Beside a conveyor, a 40 mm square steel mast, cut to suit, carries a holder for a robot's teach pendant, which a standing operator reads in place and lifts out with both hands. The pendant measures 330 x 230 x 45 mm, weighs 1.5 kg and should sit about 1.1 m above the floor, its middle 147 mm to one side of the mast's axis. On that same side the holder also carries an upright signal tower, 20 mm along and 69 mm behind the axis, with an M22 neck and a nut below; and a 1.5 kg sign on a 6 x 30 mm flat bar, 238 mm along and 15 mm behind. Cartons pass underneath up to 860 mm, and an operator may lean on the holder with 100 N. Each of 100 machines a year needs one.

One sheet can do three jobs here: a slope for reading, a lip to catch the pendant and a level seat for the tower. I cut it by laser from 3 mm S235, bend it twice and weld it to the mast.

The slope is 55° steep and 285 mm long. Its top edge is at 1,215 mm, which puts the pendant's middle at about 1,090. The lip stands 30 mm square to the slope and holds the lower part of the 45 mm thick pendant, so the hands can still grip it. The lowest edge stays more than 100 mm above the cartons. The lip's two free corners stand about 1 m up, where the operator leans and reaches for the pendant. Left square in 3 mm steel, they could cut or jab, so they are rounded to 10 mm in the laser's outline, and all cut edges are broken before the sheet is bent.

At the top the sheet bends over into a 72 mm shelf with a 22.5 mm hole for the tower's neck. The sign's bar is welded to the slope just below this bend.

The tray is 344 mm wide and hangs out to one side of the mast. Shelf and lip stiffen the sheet along that overhang when someone leans on it.

The model, in CadQuery:

```python
"""Pendant tray. A slope with a lip for the pendant, bent over at the top as a shelf for the signal tower.
Heights are from the floor. The mast's axis stands at x = -272, y = 2020; the tray hangs out toward +y, and the operator stands on the -x side."""

import math

import cadquery as cq

BUTTON_HOLE = 22.5
PENDANT_Y = 2167
TRAY_CORNER, TRAY_SLOPE, TRAY_SHEET, TRAY_WIDTH, TRAY_LENGTH, TRAY_LIP, TRAY_SHELF = (-240, 1215), 55, 3, 344, 285, 30, 72
TOWER_AT = (-203, 2040)
LIP_CORNER = 10  # the operator leans and reaches over the lip; all cut edges are broken too


def folded(points, thickness, width):
    """A bent sheet from the middle line of its section; bends have an inside radius of one thickness."""
    points = [cq.Vector(*p) for p in points]
    ways = [(b - a).normalized() for a, b in zip(points, points[1:])]
    sides, bends = [], []
    for side in (1, -1):
        line, radii = [], []
        for point, a, b in zip(points, ways[:1] + ways, ways + ways[-1:]):
            line.append(point + cq.Vector(-a.y - b.y, a.x + b.x) * (side * thickness / 2 / (1 + a.dot(b))))
            radii.append(thickness if a.cross(b).z * side > 0 else 2 * thickness)
        sides.append(line)
        bends += list(zip(line, radii))[1:-1]
    sheet = (
        cq.Workplane("XZ", origin=(0, PENDANT_Y, 0))
        .polyline(sides[0] + sides[1][::-1])
        .close()
        .extrude(width / 2, both=True)
    )
    for corner, radius in bends:
        sheet = (
            sheet.edges("|Y")
            .edges(cq.selectors.NearestToPointSelector((corner.x, PENDANT_Y, corner.y)))
            .fillet(radius)
        )
    return sheet


x, z = TRAY_CORNER
slope = math.radians(TRAY_SLOPE)
TRAY = cq.Plane(origin=(x, PENDANT_Y, z), xDir=(0, -1, 0), normal=(-math.sin(slope), 0, math.cos(slope)))  # in the middle of the sheet: x to the reader's right, y up the slope
TOWER = (*TOWER_AT, z + TRAY_SHEET / 2)

lip = [TRAY.toWorldCoords((0, -TRAY_LENGTH, up)) for up in (0, TRAY_LIP)]
tray = folded([(x + TRAY_SHELF, z), TRAY_CORNER, *[(p.x, p.z) for p in lip]], TRAY_SHEET, TRAY_WIDTH)
tray = tray.copyWorkplane(cq.Workplane("XY", origin=TOWER)).hole(BUTTON_HOLE, TRAY_SHEET)
tray = tray.faces("<X").edges("not |Y").fillet(LIP_CORNER)  # the lip's free edge lies nearest the operator

result = tray
```
